- Keeps an encoder's body from turning while its hub rides on a motor shaft that wobbles slightly and grows by about 0.12 mm along the axis.
- Datum: shaft axis. Fixed side: two M3 screws at x = ±31. Encoder side: two M3 screws at y = ±17.5.
- A 12 mm hub passes through the middle. Its DIN 471 circlip turns with it, 0.2 mm from the leaf on the encoder's side; the ring is 15 mm across, but the lugs sweep 18.1 mm.
- One count is 0.00005 rad; bearing drag is up to 0.02 N·m.
- The encoder must be trimmed by at least 1.5° each way on the fixed screws.
- Room: 73 mm across in x and y, with x + y below 55 mm in the corners.
- 3000 rpm, warm and dry, for the motor's life.
- 10,000 a year.

Soft in x, y and along the shaft, yet stiff in rotation: a flat cross coupling does all of it in one piece. I blank it from 0.3 mm hard 301 strip, which springs back and needs no heat treatment.

Each screw sits on a pad that hangs on two arms, 1 mm wide, along the leaf's edge. The arms at the ends are 11.5 mm long and bend in x; those at the sides are 13 mm long and bend in y. As beams they give about 0.15 and 0.10 kN/mm. Rotation loads them along their length, where they hardly give. I estimate 1,500 N·m/rad, so the drag turns the body by 0.000013 rad, about a quarter of a count. The thin sheet flexes easily along the shaft.

The holes at x = ±31 are slots that allow 1 mm each way, or 1.8°. The centre hole is 20 mm, which clears the circlip's lugs by 0.95 mm and leaves 2 mm of sheet beside the side windows. A 17 mm hole clears the ring but not the lugs: they overlap the sheet by 0.55 mm, and play in the groove, 0.1 to 0.3 mm with standard tolerances, can take all of the 0.2 mm of air between them, so they may scrape. The wider hole costs some stiffness: with 17 mm I estimate 2,000 N·m/rad. The 70 x 43 mm outline has 4 mm corners to fit the room.

CAD program (CadQuery, mm):

```python
"""Encoder leaf. A cross coupling: the arms at its ends give along x and those at its sides along y, with about 0.1 kN/mm, while it stays stiff against turning."""

import cadquery as cq

CLEAR = {2: 2.4, 3: 3.4, 4: 4.5, 6: 6.6, 10: 11}
ADAPTER_SCREW_R = 31
LEAF_T = 0.3
LEAF = (70, 43)
LEAF_BORE = 20  # clears the lugs of the hub's circlip, which sweep 18.1
LEAF_SCREW_Y = 17.5
LEAF_CORNER, LEAF_ARM, LEAF_TRIM = 4, 1, 1  # its slots let the encoder be trimmed by 1.8 degrees each way
LEAF_END_WINDOW, LEAF_SIDE_WINDOW = (26, 16, 4.5), (12, 17, 4)  # where each begins, half its length, and half the width of its screw's pad
LEAF_PAD, LEAF_ROUND = 3.5, 0.7

LEAF_SCREWS = [(ADAPTER_SCREW_R, 0), (-ADAPTER_SCREW_R, 0)]
BODY_SCREWS = [(0, LEAF_SCREW_Y), (0, -LEAF_SCREW_Y)]


def leaf_window(edge, screw_r, start, half, pad):
    """A window that leaves only a thin arm along the edge at x = edge, and the pad of a screw in its middle."""
    arm, tip = edge - LEAF_ARM, screw_r - LEAF_PAD
    corners = [(start, -half), (arm, -half), (arm, -pad), (tip, -pad), (tip, pad), (arm, pad), (arm, half), (start, half)]
    return cq.Workplane("XY").polyline(corners).close().extrude(LEAF_T).edges("|Z").fillet(LEAF_ROUND)


end_window = leaf_window(LEAF[0] / 2, ADAPTER_SCREW_R, *LEAF_END_WINDOW)
side_window = leaf_window(LEAF[1] / 2, LEAF_SCREW_Y, *LEAF_SIDE_WINDOW)

leaf = cq.Workplane("XY").box(*LEAF, LEAF_T, centered=(True, True, False)).edges("|Z").fillet(LEAF_CORNER)
for window, angles in ((end_window, (0, 180)), (side_window, (90, 270))):
    for angle in angles:
        leaf = leaf.cut(window.rotate((0, 0, 0), (0, 0, 1), angle))

leaf = (
    leaf.faces(">Z").workplane(origin=(0, 0, LEAF_T))
    .hole(LEAF_BORE)
    .pushPoints(BODY_SCREWS).hole(CLEAR[3])
    .pushPoints(LEAF_SCREWS).slot2D(2 * LEAF_TRIM + CLEAR[3], CLEAR[3], 90).cutBlind(-LEAF_T)
)

result = leaf
```
